People near a driverless fertiliser trailer must see its warning light from all sides. The light needs a stand between the two hoppers, one a year.

Datum: on the drawbar's top face, midway across it and midway between the stand's two threads, y rearward, z up.
- Drawbar: 16 mm wide, with M4 threads at y ±37.
- Hoppers: 98 mm of free width between them. Their lids reach z 129.5.
- Beacon: flat base of 52 mm, with M3 threads at x ±15, 7 mm deep. It weighs 70 g and has to stand above the lids.
- Its 4.2 mm lead comes out of the middle of the base and must leave toward the rear, near the drawbar.
- Bumps, showers, fertiliser dust.

To clear the lids, the beacon's base goes to 132 mm. The load is small, so the stand can be a thin hollow shape, and for a single piece I have it laser-sintered in PA12, which fertiliser doesn't corrode.

It is a round pedestal with 2 mm walls, 60 mm across at the foot and 48 mm near the top. There it flares to 56 mm, so the beacon's base rests on it all round. The top plate is 3 mm.

The bottom is open. Before the stand is mounted, the M3 screws go up through it into the beacon, and the powder falls out the same way. The lead drops through a 12 mm hole in the top and leaves by a 16 mm hole at the back, 20 mm up.

The foot is 7 mm thick, 84 mm wide and 88 mm long. That leaves 7 mm to each hopper, and its two screws stand clear of the pedestal's wall.

The part in CadQuery (millimetres):

```python
"""Beacon stand. A hollow pedestal between the hoppers; the beacon's lead leaves at its back."""

import cadquery as cq

CLEAR = {2: 2.4, 2.5: 2.9, 3: 3.4, 4: 4.5, 5: 5.5, 8: 8.4}
STOUT = 4
HITCH_TOP = 231
HITCH_BALL_W = 18
HITCH_SPACER = 5
HITCH_Z = HITCH_TOP - STOUT - HITCH_SPACER - HITCH_BALL_W / 2
DRAWBAR = 16
STAND_TOP = 353
STAND_SCREWS = (-37, 37)
BEACON_D = 52
BEACON_SCREWS = (-15, 15)


def turned(profile):
    """A solid turned about Z from its profile (r, z)."""
    return cq.Workplane("XZ").polyline(profile).close().revolve(360, (0, 0, 0), (0, 1, 0))


def drill(points, d, depth):
    return cq.Workplane("XY").pushPoints(points).circle(d / 2).extrude(depth)


STAND_H = STAND_TOP - HITCH_Z - DRAWBAR / 2
HEAD_R = BEACON_D / 2 + 2

stand = (
    cq.Workplane("XY")
    .box(84, 88, 7, centered=(True, True, False))
    .edges("|Z")
    .fillet(36)
    .union(turned([(0, 0), (30, 0), (30, 7), (24, STAND_H - 12), (HEAD_R, STAND_H - 4), (HEAD_R, STAND_H - 1), (HEAD_R - 1, STAND_H), (0, STAND_H)]))
    .cut(turned([(0, 0), (28, 0), (28, 7), (22, STAND_H - 12), (22, STAND_H - 3), (0, STAND_H - 3)]))
    .cut(drill([(0, y) for y in STAND_SCREWS], CLEAR[4], 7))
    .cut(drill([(x, 0) for x in BEACON_SCREWS], CLEAR[3], STAND_H))
    .cut(drill([(0, 0)], 12, STAND_H))
    .cut(cq.Workplane("XZ", origin=(0, 0, 20)).circle(16 / 2).extrude(-40))
)

result = stand
```
